Sheet for the stator of a six-pole servo motor, which has nine coils, one to a tooth. The stack is also the motor's outer wall. Datum: the motor's axis, angles from x.

Requirements:
- Rotor: 28 mm across, 12,000 rpm, so 600 Hz in the iron.
- Flux: at most 0.28 mWb a tooth, over 33.95 mm of these sheets.
- One slot centred at 90 degrees; a lined slot mouth must pass a winding needle 1 mm thick. The lining is 0.35 mm.
- M5 mounting screws with 9 mm washers pass outside the sheet, on a 47.14 mm square.
- M3 tie screws: radius 29 mm, at 32, 122, 212 and 302 degrees.
- Spring pins, 3.5 mm: radius 29 mm, at 58 and 148 degrees.
- Width across the flats: within the 57.2 mm flange.
- 582,000 a year.

More than half a million sheets a year call for a progressive die. At 600 Hz eddy currents matter, so I take M270-35A, 0.35 mm thick.

The teeth have parallel sides, 5.4 mm apart: 0.28 mWb / (5.4 x 33.95 mm²) = 1.5 T at most. The bore is 29 mm, for a 0.5 mm gap to the rotor. Slot floors lie 23 mm from the axis, which leaves at least 5.1 mm of yoke at the flats. The 2.4 mm mouth still passes the needle with a lining on both sides.

Outside, the sheet is a 57 mm square with its corners relieved. Each relief has a 5 mm radius about a mounting screw and clears the washer by 0.5 mm. The lobes between the reliefs take the tie screws and pins.

The two pin holes sit in neighbouring lobes. A sheet turned over would put solid steel in the way of two tie screws, so it goes on one way only.

The part in build123d (millimetres):

```python
"""Stator lamination."""

import math
from build123d import *

MOUNT_PITCH = 47.14
TIE_CIRCLE = 58
TIE_ANGLE = 32
M3_CLEAR = 3.4
STACK_W = 57
LOBE_R = 4
RELIEF_R = 5
SHEET_T = 0.35
STACK_PIN_D = 3.5
SLOTS, STATOR_BORE, TOOTH_W = 9, 29, 5.4
SLOT_MOUTH, SLOT_NECK, TIP_ANGLE, SLOT_FLOOR, SLOT_R = 2.4, 15.6, 70, 23, 1.2
SLOT_ANGLE, HALF_PITCH = 90, 180 / SLOTS  # a slot lies at the top
KEY_W, KEY_OUT = 2, 24.7  # an insulator's key, in the top slot of a keyed sheet; this sheet has no keyway


def tan(degrees):
    return math.tan(math.radians(degrees))


def polar(radius, degrees):
    return radius * math.cos(math.radians(degrees)), radius * math.sin(math.radians(degrees))


TIE_HOLES = [polar(TIE_CIRCLE / 2, TIE_ANGLE + 90 * k) for k in range(4)]
SPARE_LOBES = [(y, x) for x, y in TIE_HOLES]
PIN_HOLES = [SPARE_LOBES[3], SPARE_LOBES[0]]  # in two neighbouring lobes, so that a sheet fits one way only


def stack_outline(grow=0):
    """The square of the stack, its corners relieved for the mounting screws."""
    half, notch = STACK_W / 2 + grow, MOUNT_PITCH / 2 - RELIEF_R + grow
    with BuildSketch() as outline:
        Rectangle(2 * half, 2 * notch)
        Rectangle(2 * notch, 2 * half)
        fillet(outline.vertices().filter_by(lambda v: max(abs(v.X), abs(v.Y)) > half - 0.01), LOBE_R + grow)
        fillet(outline.vertices().filter_by(lambda v: abs(abs(v.X) - abs(v.Y)) < 0.01), RELIEF_R - grow)
    return outline.sketch


def slot_side(along, inset=0):
    """Half the width of a stator slot at this distance from the axis."""
    return along * tan(HALF_PITCH) - (TOOTH_W / 2 + inset) / math.cos(math.radians(HALF_PITCH))


def mirrored(half):
    """An outline that is symmetric about x, from its upper half."""
    return [*[(u, -v) for u, v in half], *half[::-1]]


def slot_half(inset=0, mouth=SLOT_MOUTH):
    """Mouth, back of the tooth's tip, flank and floor of a slot along x, drawn in by inset."""
    back = lambda v: SLOT_NECK + inset / math.sin(math.radians(TIP_ANGLE)) + (v - SLOT_MOUTH / 2) / tan(TIP_ANGLE)
    root, floor = back(slot_side(0, inset)) / (1 - tan(HALF_PITCH) / tan(TIP_ANGLE)), SLOT_FLOOR - inset
    return [(STATOR_BORE / 2 - 1, mouth / 2), (back(mouth / 2), mouth / 2), (root, slot_side(root, inset)), (floor, slot_side(floor, inset))]


def slot_outline(half, z=0):
    with BuildSketch(Plane.XY.offset(z)) as slot:
        Polygon(*mirrored(half), align=None)
        fillet(slot.vertices().group_by(Axis.X)[-1], SLOT_R + half[-1][0] - SLOT_FLOOR)
    return slot.sketch


slot = slot_outline(slot_half())
keyed = False

outline = stack_outline()
with BuildPart() as sheet:
    with BuildSketch():
        add(outline)
        Circle(STATOR_BORE / 2, mode=Mode.SUBTRACT)
        with PolarLocations(0, SLOTS, SLOT_ANGLE):
            add(slot, mode=Mode.SUBTRACT)
        if keyed:
            with PolarLocations(KEY_OUT - 1, 1, SLOT_ANGLE):
                RectangleRounded(2.2, KEY_W + 0.2, 0.2, mode=Mode.SUBTRACT)
        with Locations(*TIE_HOLES):
            Circle(M3_CLEAR / 2, mode=Mode.SUBTRACT)
        with Locations(*PIN_HOLES):
            Circle(STACK_PIN_D / 2, mode=Mode.SUBTRACT)
    extrude(amount=SHEET_T)

result = sheet.part
```
